A small gear motor of 4.7 Nm has to turn a robot's gripper spindle with at least 12 Nm, 31 mm from the motor's axis, and this is the gear on the motor's shaft; its partner on the spindle will be cut to match, in a room 49 mm across. The shaft is 8 mm thick and ends 17 mm from the motor's face, with a key 2 mm wide that stands 4.8 mm from the axis and lies between 7 and 16 mm. Teeth may lie from 7 to 17 mm off the face, the shaft peaks at 6 Nm both ways, and one robot needs one, or 100 a year.

The ratio must be 12 / 4.7 = 2.55 or more. With module 1 the two gears share 62 teeth, and 17 to 45 gives 2.65, or 12.4 Nm before losses. Seventeen is also about the fewest teeth that a standard 20° hob cuts without undercutting their roots, and the partner's 47 mm fits its room.

The pinion uses the full 10 mm of width, with no hub, as shaft and teeth end together. Its bore is 8.03 mm, so it slides onto the shaft, and retaining compound in the gap keeps it from creeping along. The keyway is cut to 5 mm from the axis, which leaves 2.1 mm between its corners and the tooth roots.

The teeth decide the material. At 6 Nm they push with 6 / 0.0085 = 0.7 kN, which presses their flanks with some 1000 MPa. 42CrMo4 bar, quenched and tempered to 300 HB, bears about 1200 MPa for 100,000 turns. The key asks for less: it pushes with 6 / 0.004 = 1.5 kN on a flank about 0.8 mm high and 9 mm long, or some 210 MPa. The pinion is therefore 42CrMo4 steel: turned, hobbed, broached and blackened.

CAD program (CadQuery, mm):

```python
"""Roll pinion; z = 0 is its end toward the motor, 7 mm off the motor's face."""

import math
import cadquery as cq

ROLL_MODULE = 1
ROLL_PINION = 17
BACKLASH = 0.08
BORE = 8.03
LENGTH = 10


def polar(r, degrees):
    return (r * math.cos(math.radians(degrees)), r * math.sin(math.radians(degrees)))


def cut_teeth(module, count, start, end, backlash):
    """Involute teeth, 20 degrees, on the blank between start and end; a tooth points along +x."""
    pitch, slant = module * count / 2, math.radians(20)
    base, root, tip = pitch * math.cos(slant), pitch - 1.25 * module, pitch + module
    flank = pitch - 0.3 * module

    def half(r):
        roll = math.acos(min(1, base / r))
        return math.degrees(math.pi / (2 * count) - backlash / (2 * pitch) + math.tan(slant) - slant - math.tan(roll) + roll)

    step = 360 / count
    wheel = cq.Workplane("XY", origin=(0, 0, start)).moveTo(*polar(root, -half(root)))
    for k in range(count):
        mid = k * step
        wheel = (
            wheel
            .threePointArc(polar(flank, mid - half(flank)), polar(tip, mid - half(tip)))
            .threePointArc(polar(tip, mid), polar(tip, mid + half(tip)))
            .threePointArc(polar(flank, mid + half(flank)), polar(root, mid + half(root)))
        )
        if k < count - 1:
            wheel = wheel.lineTo(*polar(root, mid + step - half(root)))
    return wheel.close().extrude(end - start)


bore = cq.Workplane("XY").circle(BORE / 2).extrude(LENGTH)
keyway = cq.Workplane("XY").box(5, 2, LENGTH, centered=(False, True, False))  # keyway to DIN 6885

result = cut_teeth(ROLL_MODULE, ROLL_PINION, 0, LENGTH, BACKLASH).cut(bore).cut(keyway)
```
